Index and little finger of a robot's hand end in this tip, which touches people's hands and holds small things; two hands need four, or 400 a year. It swings from −2° to 95° on a 3 mm steel pin fixed in a fork 13.2 mm wide inside. With that pin as datum, a 1 mm steel link beside the tip, 5.2 to 6.2 mm off the middle plane, pulls on a second 3 mm pin, which the tip must hold tight, 5.4 mm toward the back of the hand and 4.5 mm toward the knuckle. The pad should end 38 to 50 mm beyond the pivot and, with fingers 22.5 mm apart, stay under 20 mm wide. About 9 N across its end makes the finger's clutch slip.

A soft-edged solid with two eyes at one end suits powder-printed PA12: no supports, no tool, and a nylon that runs on a steel pin without a bush.

The pad ends 42 mm beyond the pivot and is up to 17 mm wide, which leaves 5.5 mm to the next finger. It curves 7 mm toward the palm, so that the pads meet what is held, and ends in a dome.

The pivot hole is 3.2 mm, free on its pin. The link's pin is pressed into a 2.9 mm hole. Powder printing can miss either size by 0.2 mm, which would use up the pivot's play or leave the link's pin loose. So both holes are drawn and printed 0.4 mm smaller, at 2.8 and 2.5 mm, and after printing they are drilled to 3.2 and 2.9 mm. Both eyes are 10 mm wide, which leaves the link 0.2 mm of air beside them. Below the pivot a short bar widens the tip to 12.8 mm. It bears on both cheeks of the fork with 0.2 mm play a side, so a sideways knock goes into the fork and not into the thin link.

CAD program (FreeCAD, mm):

```python
"""Short fingertip."""

import math
import FreeCAD as App
import Part
from FreeCAD import Vector

BACK = Vector(0, 1, 0)


def polar(r, angle):
    return Vector(r * math.cos(math.radians(angle)), 0, r * math.sin(math.radians(angle)))


def rod(d, y0, y1, spot=Vector()):
    return Part.makeCylinder(d / 2, y1 - y0, spot + BACK * y0, BACK)


def slab(x0, x1, y0, y1, z0, z1):
    return Part.makeBox(x1 - x0, y1 - y0, z1 - z0, Vector(x0, y0, z0))


def hull(*discs):
    """The outline round two discs (x, z, radius)."""
    (x0, z0, r0), (x1, z1, r1) = discs
    along = math.degrees(math.atan2(z1 - z0, x1 - x0))
    side = math.degrees(math.acos((r0 - r1) / math.hypot(x1 - x0, z1 - z0)))
    a = [Vector(x0, 0, z0) + polar(r0, along + t) for t in (side, 180, -side)]
    b = [Vector(x1, 0, z1) + polar(r1, along + t) for t in (-side, 0, side)]
    edges = [Part.Arc(*a), Part.LineSegment(a[2], b[0]), Part.Arc(*b), Part.LineSegment(b[2], a[0])]
    return Part.Face(Part.Wire([e.toShape() for e in edges]))


def prism(face, y0, y1):
    return face.translated(BACK * y0).extrude(BACK * (y1 - y0))


# rows run up: (z, x0, x1, y0, y1, n)


def section(s, u0, u1, v0, v1, n, spots=20):
    """The closed outline at s, u0 to u1 wide and v0 to v1 deep. n: 2 an ellipse, 3 full, 6 nearly square."""
    points = []
    for k in range(spots):
        turn = 2 * math.pi * (k + 3.5) / spots
        c, d = math.cos(turn), math.sin(turn)
        reach = (abs(c) ** n + abs(d) ** n) ** (-1 / n)
        points.append(Vector((u0 + u1 + (u1 - u0) * c * reach) / 2, (v0 + v1 + (v1 - v0) * d * reach) / 2, s))
    curve = Part.BSplineCurve()
    curve.interpolate(Points=points, PeriodicFlag=True, Parameters=[float(k) for k in range(spots + 1)])
    return Part.Wire([curve.toShape()])


def rounded(row, inner, depth):
    """Rows that close an end with a dome over depth, toward the row inner."""
    out = []
    for f in (0.2, 0.35, 0.5, 0.65, 0.8, 0.9, 0.97, 1):
        share = depth * (1 - math.sqrt(1 - f * f)) / (inner[0] - row[0])
        s, u0, u1, v0, v1, n = (a + (b - a) * share for a, b in zip(row, inner))
        u, v = (u0 + u1) / 2, (v0 + v1) / 2
        out.append((s, u + (u0 - u) * f, u + (u1 - u) * f, v + (v0 - v) * f, v + (v1 - v) * f, n))
    return out


def even(rows, count):
    """Rows at even steps, on curves that pass through the given ones and never overshoot them."""
    steps = [math.hypot(b[0] - a[0], max(abs(q - p) for p, q in zip(a[1:5], b[1:5]))) for a, b in zip(rows, rows[1:])]
    rates = [[(q - p) / h for p, q in zip(a, b)] for a, b, h in zip(rows, rows[1:], steps)]
    slopes = [rates[0], *([2 * p * q / (p + q) if p * q > 0 else 0 for p, q in zip(a, b)] for a, b in zip(rates, rates[1:])), rates[-1]]
    out = []
    for i in range(count):
        s, k = i * sum(steps) / (count - 1), 0
        while k < len(steps) - 1 and s > steps[k]:
            s, k = s - steps[k], k + 1
        t, h = s / steps[k], steps[k]
        out.append([(1 + 2 * t) * (1 - t) ** 2 * a + t * (1 - t) ** 2 * h * p + t * t * (3 - 2 * t) * b + t * t * (t - 1) * h * q for a, b, p, q in zip(rows[k], rows[k + 1], slopes[k], slopes[k + 1])])
    return out


def sculpt(rows, depth):
    """A smooth solid through rows, with a dome of that depth at the start and a square end."""
    rows = rounded(rows[0], rows[1], depth) + list(rows[1:])
    return Part.makeLoft([section(*r) for r in even(rows, 24)], True, False, False, 8)


TIP_LENGTHS = (42, 60, 60, 42)
LINK_R = 7
LINK_ANGLE = 130
FORK_IN = 6.6
LINK_PIN = Vector(LINK_R * math.sin(math.radians(LINK_ANGLE)), 0, -LINK_R * math.cos(math.radians(LINK_ANGLE)))  # at the link's other end, from the knuckle's axis; the tip's pin, from the pivot, is its mirror
TIP_PIN = Vector(-LINK_PIN.x, 0, LINK_PIN.z)
TIP_PIN_D = 3
TO_DRILL = 0.4  # both pin holes are printed this much smaller, then drilled to 3.2 and 2.9


def make_fingertip(length):
    bend = length / 6
    pad = ((-length, bend - 6, bend + 6, -7.5, 7.5, 2.4), (-0.6 * length, bend / 3 - 7, bend / 3 + 7, -8.5, 8.5, 2.5), (-7.5, -6.5, 6.5, -7, 7, 3))
    tip = sculpt(pad, 8)
    tip = tip.fuse([prism(face, -5, 5) for face in (hull((0, 0, 6), (0, -10, 4)), hull((0, 0, 5), (TIP_PIN.x, TIP_PIN.z, TIP_PIN_D / 2 + 2)))])
    tip = tip.fuse(slab(-3, 3, 0.2 - FORK_IN, FORK_IN - 0.2, -9, -2.2)).removeSplitter()  # bears on both cheeks of the fork
    return tip.cut([rod(3.2 - TO_DRILL, -10, 10), rod(TIP_PIN_D - 0.1 - TO_DRILL, -10, 10, TIP_PIN)])


result = make_fingertip(min(TIP_LENGTHS))
Part.show(result)
```
